- Core of a rubber-treaded feed wheel; two per product, 3,000 a year.
- Datum: the wheel's middle plane.
- Pin: steel, 1.48 mm, with a knurl of 1.55 mm over 1.5 mm of its length and a 1.78 mm shoulder that stops at the hub's end face. It is pressed in by hand tool and must then carry 10 N mm.
- While pressing, only the thin wall of a clear plastic window backs the hub, so the force must stay low.
- Window: 4.4 mm from wall to wall. The wheel spins in it and its tread must not touch the walls.
- Tread: silicone, 2.4 mm wide, moulded on; 4.8 mm across at its groove, where at least 0.8 mm of rubber is wanted.
- Wet, single use.

The knurl has to go in lightly and still hold, which calls for a material that yields to it. Nylon does. With a 1.5 mm bore the knurl bites 0.05 mm on the diameter.

The length is 4.2 mm in a 4.4 mm window, so the hub floats by 0.2 mm in total. It stands out 0.9 mm on each side of the tread, and its hard end faces meet the walls before the rubber can.

An outside of 2.8 mm leaves 0.65 mm of nylon round the bore and 1 mm of silicone under the groove. That outside is smooth, and ordinary silicone doesn't stick to nylon, so the tread could slip round on the hub. So the outside is coated with a silicone primer made for polyamide before the tread is moulded on. The full 10 N mm is then 7.1 N on 21 mm² of bond, or 0.34 MPa, which such a bond carries. Small chamfers at the bore help the pin to start. The part is the same from both ends, so it cannot be fitted the wrong way round. Its outside and bore are turned and drilled from rod in one chucking, which keeps them true to each other; the chamfer at the bore's far end is cut once the hub is parted off.

The model, in FreeCAD:

```python
"""Wheel hub. Its outside and bore are cut in one chucking; the outside is then primed for the silicone tread."""

import FreeCAD as App
import Part
from FreeCAD import Vector

HUB_D, HUB_LENGTH = 2.8, 4.2  # of nylon: the pin's knurl goes in lightly, as only the window's wall backs the hub
HUB_BORE = 1.5


def turned(outline):
    """A solid of revolution about Z from points (radius, z)."""
    points = [Vector(x, 0, z) for x, z in outline]
    face = Part.Face(Part.makePolygon(points + points[:1]))
    return face.revolve(Vector(0, 0, 0), Vector(0, 0, 1), 360)


r, bore, end = HUB_D / 2, HUB_BORE / 2, HUB_LENGTH / 2
half = [(bore, end - 0.06), (bore + 0.06, end), (r - 0.15, end), (r, end - 0.15)]

result = turned(half + [(x, -z) for x, z in half[::-1]])
Part.show(result)
```
